Where the cable enters a 35 mm stepper motor, solder joints stick out of its side. This part covers them and takes the pull when someone tugs the cable.

Datum: the middle of the motor's side, at its rear face; x runs forward, z outward.
- Motor side: flat to about y = ±14.8 as far as x = 7, and from there on only to ±10.7, where rounded corners fall away. M2 threads 3.2 mm deep at x = 4.5, y = ±10.
- Lead board: stands 3.5 mm out at x = 3.2 to 4, 12.6 mm wide. Four 1 mm cores bend from it to the cable.
- Cable: 5 mm, leaving forward, parallel to the side. Its rubber grommet has a U-shaped neck 6.4 mm wide and high with its flat on the motor, a groove for a wall of about 1.2 mm, and flanges 8.4 mm wide. A cable tie on the jacket behind it bears up to 80 N; its head, 4.4 x 4.6 x 2.9 mm, reaches 6.4 mm out from the motor.
- Keep within 12 mm of the motor's side and 20 mm of its rear face.
- Indoors; 1,500 a year.

A tug must end in a wall and not in the solder, so the front wall is 1.2 mm thick and has an open notch for the grommet. The grommet slides in from the motor side, and closing the cover traps it. The tie then pulls against this wall.

The cover is moulded in PA6, 14 x 26 x 8 mm. The mould parts at the rim. The notch runs out to that edge, so it needs no slide, and the outside has draft. A low rim carries the screws, and a sloping hump gives 6.8 mm of height inside for board, cores and tie. Two pockets in front of the screws avoid thick lumps. Their side walls hang over the motor's rounded corners and leave a slit there, 0.2 mm high at its inner edge; indoors that does no harm.

The M2 heads sit on 1.5 mm of plastic, so M2 x 4 screws reach 2.5 mm into the motor. Between their counterbores and the inside, the wall thins to about 0.8 mm, and between them and the cover's outer sides to 0.75 mm. Those are the spots to watch in the first mouldings.

The part in CadQuery (millimetres):

```python
"""Cable cover."""

import math
import cadquery as cq

CLEARANCE = {2: 2.4, 3: 3.4, 4: 4.5}
COUNTERBORE = {2: 4.3, 3: 6, 4: 7.5}
DRAFT_OUT = 1
COVER_L, COVER_W, COVER_H = 14, 26, 8
COVER_RIM_H, COVER_CORNER = 3.7, 2.8
COVER_BLEND, COVER_EDGE_R = 1.5, 0.5
COVER_HUMP_W, COVER_TOP_W, COVER_TOP_BACK = 22, 14.4, 2.4
COVER_WALL, COVER_ROOM_W = 1.2, 14.2
COVER_SCREW_X, COVER_SCREW_SPAN, COVER_SEAT = 4.5, 20, 1.5
GROMMET_NECK = 6.4


def section(z, points):
    """A closed outline at height z."""
    return cq.Wire.makePolygon([cq.Vector(x, y, z) for x, y in points], close=True)


def loft(*sections):
    """A solid with straight walls from section to section."""
    return cq.Workplane(obj=cq.Solid.makeLoft(list(sections), True))


def cover_outline(z, back, width, corner, inset=0):
    """The cover's section at height z: drafted in front, with two cut corners behind."""
    lean = z * math.tan(math.radians(DRAFT_OUT))
    x0, x1, y = back + inset, COVER_L - lean - inset, width / 2 - inset
    return section(z, [(x0 + corner, -y), (x1, -y), (x1, y), (x0 + corner, y), (x0, y - corner), (x0, corner - y)])


def cover_body():
    """The cover's outside: a rim, and on it a hump that slopes on three sides."""
    lean = COVER_RIM_H * math.tan(math.radians(DRAFT_OUT))
    step = (COVER_W - COVER_HUMP_W) / 2
    rim = loft(
        cover_outline(0, 0, COVER_W, COVER_CORNER),
        cover_outline(COVER_RIM_H, lean, COVER_W - 2 * lean, COVER_CORNER),
    )
    hump = loft(
        cover_outline(COVER_RIM_H, lean, COVER_HUMP_W, COVER_CORNER - step + lean),
        cover_outline(COVER_H, COVER_TOP_BACK, COVER_TOP_W, COVER_CORNER - step + lean),
    )
    ledge = cq.selectors.BoxSelector(
        (0, -COVER_HUMP_W / 2 - 0.01, COVER_RIM_H - 0.01),
        (COVER_L, COVER_HUMP_W / 2 + 0.01, COVER_RIM_H + 0.01),
    )
    return (
        rim.union(hump)
        .edges("|X").edges(ledge).fillet(COVER_BLEND)
        .faces(">Z").edges().fillet(COVER_EDGE_R)
    )


def grommet_neck(x):
    """The U that the grommet fills; its flat lies on the stator."""
    r = GROMMET_NECK / 2
    return (
        cq.Workplane("YZ", origin=(x, 0, 0))
        .moveTo(-r - 0.1, 0)
        .lineTo(r + 0.1, 0)
        .lineTo(r, r)
        .threePointArc((0, GROMMET_NECK), (-r, r))
        .close()
    )


def cover_room():
    """Room for the board and the cores, two pockets that keep the walls even, and the notch that holds the grommet."""
    top, ledge = COVER_H - COVER_WALL, COVER_RIM_H - COVER_WALL
    pocket_x, front = COVER_SCREW_X + COUNTERBORE[2] / 2 + COVER_WALL, COVER_L - COVER_WALL

    def pocket(z, width):
        lean = z * math.tan(math.radians(DRAFT_OUT))
        x0, x1, y = pocket_x + lean, front - lean, width / 2
        return section(z, [(x0, -y), (x1, -y), (x1, y), (x0, y)])

    room = loft(*[
        cover_outline(z, back, COVER_ROOM_W + 2 * COVER_WALL - z / 10, 0.5, COVER_WALL)
        for z, back in ((0, 0), (COVER_RIM_H, 0.2), (top, 1.9))
    ])
    return (
        room
        .union(loft(pocket(0, COVER_W - 2 * COVER_WALL), pocket(ledge, COVER_W - 2 * COVER_WALL - 0.1)))
        .union(loft(pocket(ledge, COVER_HUMP_W - COVER_WALL), pocket(top, COVER_TOP_W - COVER_WALL)))
        .union(grommet_neck(front - COVER_WALL).extrude(2 * COVER_WALL))
    )


seat = cq.Solid.makeCone(COUNTERBORE[2] / 2, COUNTERBORE[2] / 2 + 0.1, COVER_H - COVER_SEAT)
seats = (
    cq.Workplane("XY", origin=(COVER_SCREW_X, 0, COVER_SEAT))
    .rarray(1, COVER_SCREW_SPAN, 1, 2)
    .eachpoint(lambda loc: seat.moved(loc))
)
holes = (
    cq.Workplane("XY", origin=(COVER_SCREW_X, 0, 0))
    .rarray(1, COVER_SCREW_SPAN, 1, 2)
    .circle(CLEARANCE[2] / 2)
    .extrude(COVER_H)
)

result = cover_body().cut(cover_room()).cut(seats).cut(holes)
```
